- Job: the fixed outer gear of a 4:1 planetary stage in an air motor spindle. It is also a link in the stack that is clamped lengthwise in the housing.
- Datum: a shoulder in the housing, where the bore steps from 16 to 19 mm. The gear slides in from behind and stops there.
- Three 12-tooth planets, module 0.4, 25 degrees, run 4.8 mm off the axis, from 5.6 to 11.6 mm behind the datum. Their root circle is 3.8 mm.
- A carrier disc, 13.4 mm across, turns inside from 0.5 to 5.5 mm.
- From behind, a thrust ring reaches in with a 13.4 mm boss as far as 11.7 mm. Its flange rests on the gear at 13.7 mm.
- A 1.5 mm pin, 8 mm off the axis, stops rotation. Its front end is at 12 mm.
- Torque to hold: 0.36 - 0.09 = 0.27 N m.
- Greased. 1,500 a year.

Planets of 2.4 mm pitch radius at 4.8 mm need a ring of 7.2 mm pitch radius, so 36 teeth. The blank is turned and the teeth are broached right through. Disc and boss are both narrower than the 13.8 mm tip circle, so nothing calls for the teeth to stop short. These tips clear the planets' roots by 0.2 mm.

Nitriding steel moves little in treatment. A skin of 0.1 mm leaves about 0.39 mm of softer core in teeth 0.59 mm thick. The outside is then ground to 18.98 mm, so that it slides into the 19 mm bore and is centred there. The ends are ground to a length of 13.7 mm, because they pass on the clamping force.

Without help from friction, the pin holds 270 N mm / 8 mm = 34 N. A round hole for it would break into the 15.4 mm root circle, so I mill an open slot instead, 1.6 mm wide and 1.7 mm deep from the rear end.

CAD program (CadQuery, mm):

```python
"""Ring gear. It slides into the housing with the motor, keyed to it by the front locating pin, and the cap clamps it."""

import cadquery as cq
from math import acos, cos, degrees, pi, radians, sin, tan

EDGE = 0.3
PILOT_PLAY = 0.02
NOSE_L = 24.5
SPIGOT_L = 9
TAIL_BEARING_SINK = 1
STACK_D = 19
COVER_H = 2
COVER_GAP = 0.3
LOCK_NUT_L = 3.5
MODULE, PRESSURE_ANGLE, BACKLASH = 0.4, 25, 0.04
SUN_TEETH = 12
PLANET_TEETH = 12
GEAR_W = 6
GEAR_FLOAT = 0.1
RING_TEETH = SUN_TEETH + 2 * PLANET_TEETH
RING_TIP_D, KEYWAY_DEPTH = 13.8, 1.7  # tips shortened to clear the planets' roots
CARRIER_T = 5
CARRIER_COLLAR_L = 0.5
HUB_L = 9.5
HUB_GAP = 0.5
THRUST_BOSS_L = 2
PIN_R = 8
PIN_HOLE_D = 1.6
NOSE_X = COVER_H + COVER_GAP
SEAM_X = NOSE_X + NOSE_L
LOCK_NUT_X = SEAM_X + SPIGOT_L - TAIL_BEARING_SINK
TANG_X = LOCK_NUT_X + LOCK_NUT_L
CARRIER_X = TANG_X + HUB_GAP
RING_X = CARRIER_X + HUB_L
PLANET_X = RING_X + CARRIER_COLLAR_L + CARRIER_T + GEAR_FLOAT
THRUST_X = PLANET_X + GEAR_W + GEAR_FLOAT


def polar(r, angle):
    return r * cos(radians(angle)), r * sin(radians(angle))


def flank(teeth, root_d, tip_d, thinning):
    """Three points (radius, angle) of an involute flank, from root or base circle to tip."""
    base_r = MODULE * teeth / 2 * cos(radians(PRESSURE_ANGLE))
    involute = lambda a: tan(a) - a
    half = (pi * MODULE / 2 - thinning) / (MODULE * teeth) + involute(radians(PRESSURE_ANGLE))
    low = max(base_r, root_d / 2)
    return [(r, degrees(half - involute(acos(base_r / r)))) for r in (low, (2 * low + tip_d / 2) / 3, tip_d / 2)]


def toothed(teeth, root_d, tip_d, thinning):
    (low, a0), (mid, a1), (tip, a2) = flank(teeth, root_d, tip_d, thinning)
    pitch = 360 / teeth
    wheel = cq.Workplane("XY").moveTo(*polar(low, -a0))
    for i in range(teeth):
        a = i * pitch
        wheel = (
            wheel.threePointArc(polar(mid, a - a1), polar(tip, a - a2))
            .threePointArc(polar(tip, a), polar(tip, a + a2))
            .threePointArc(polar(mid, a + a1), polar(low, a + a0))
            .threePointArc(polar(low, a + pitch / 2), polar(low, a + pitch - a0))
        )
    return wheel.close()


PILOT_D = STACK_D - PILOT_PLAY  # of the ring gear and the motor
RING_L = THRUST_X + THRUST_BOSS_L - RING_X
RING_GAPS = (RING_TEETH, RING_TIP_D, MODULE * (RING_TEETH + 2.5), -BACKLASH)

gaps = toothed(*RING_GAPS).extrude(RING_L).rotate((0, 0, 0), (0, 0, 1), 180 / RING_TEETH)
keyway = cq.Workplane("XY").box(PIN_HOLE_D, PIN_R, 2 * KEYWAY_DEPTH).translate((0, -PIN_R, RING_L))

result = (
    cq.Workplane("XY")
    .circle(PILOT_D / 2)
    .extrude(RING_L)
    .faces("<Z or >Z")
    .edges()
    .chamfer(EDGE)
    .cut(gaps)
    .cut(keyway)
)
```
